A cover latch swings on the inside of a switch box's end wall, and needs a pivot and, 19.2 mm away, a stop that also anchors its return spring. One stud should serve for both. The wall is 1.5 mm steel, already painted when the studs go in, with 4.2 mm holes. Measured inward from its outer face, the latch plate lies between 7 and 9.5 mm, with a 6.2 mm pivot hole and a 6.2 mm wide stop slot. On the pivot a retaining clip for a 4 mm groove, 0.7 mm thick, keeps the plate on; on the stop, the spring's hook of 0.8 mm wire sits at 14 mm. A tug of 200 N on the closed cover pulls the latch sideways against its pivot. Indoor use; 3,000 studs a year.

Welding would burn the finished paint, so the stud is riveted: a 4 mm tail passes through the wall and is spun over outside into a head 7 mm across and 1.6 mm high. That calls for a soft steel which spreads without cracking, hence C10C, turned and zinc-plated before it is set.

Inside, a 14 mm collar bears on the wall and holds the latch off it, ending 0.1 mm short of the plate. Its width matters under the tug. 200 N acts 6.75 mm from the wall's inner face, 1.35 Nm, and over the collar's 7 mm radius that pulls on the tail with 193 N, or 15 MPa. On a narrow collar the tail would be pulled harder.

Beyond the collar the stud is 6 mm, to suit both hole and slot. It has two grooves, each 4 mm in diameter: one 0.8 mm wide for the clip, just past the plate, and one 1.2 mm wide for the wire hook. Each place uses only one of them, but a single piece then fits both.

The model, in build123d:

```python
"""Latch stud."""

from build123d import *

SHEET = 1.5
BRACKET = 2.5
PIN_D = 6
RUN, PLAY = 0.1, 0.2  # play of a turned fit, and of a cut hole
COLLAR_D = 14
GROOVE_D = 4
GROOVE_W = 0.8
HOOK_RISE = 4.5
STUD_TIP = 6.5
LATCH_Z = -9.5
UP = (Align.CENTER, Align.CENTER, Align.MIN)
LATCH_STUD = [0, (4, SHEET), (COLLAR_D, -LATCH_Z - BRACKET - RUN), (PIN_D, -LATCH_Z + STUD_TIP)]


def turned(steps, bore=0, grooves=(), edge=0.3):
    with BuildPart() as piece:
        z = steps[0]
        for d, top in steps[1:]:
            with Locations((0, 0, z)):
                Cylinder(d / 2, top - z, align=UP)
            z = top
        if edge:
            chamfer(piece.edges().sort_by(Axis.Z)[-1], edge)
        if bore:
            Hole(bore / 2)
        for z in grooves:
            with Locations((0, 0, z)):
                add(make_ring(GROOVE_D, PIN_D + 1, GROOVE_W), mode=Mode.SUBTRACT)
    return piece.part


def stud_grooves(face):
    """One for a DIN 6799 clip over the latch's face, and a wider one, of two cuts, for a spring's hook."""
    hook = face + HOOK_RISE - GROOVE_W / 2
    return face + PLAY, hook - PLAY, hook + PLAY


def make_ring(bore, d, height):
    with BuildPart() as ring:
        Cylinder(d / 2, height, align=UP)
        Hole(bore / 2)
    return ring.part


def dome(d, height):
    with BuildPart() as head:
        with BuildSketch(Plane.XZ):
            with BuildLine():
                TangentArc((0, height), (d / 2, 0), tangent=(1, 0))
                Polyline((d / 2, 0), (0, 0), (0, height))
            make_face()
        revolve(axis=Axis.Z)
    return head.part


with BuildPart() as stud:
    add(turned(LATCH_STUD, grooves=stud_grooves(-LATCH_Z)))
    add(dome(7, 1.6), rotation=(180, 0, 0))  # spun over outside the wall

result = stud.part
```
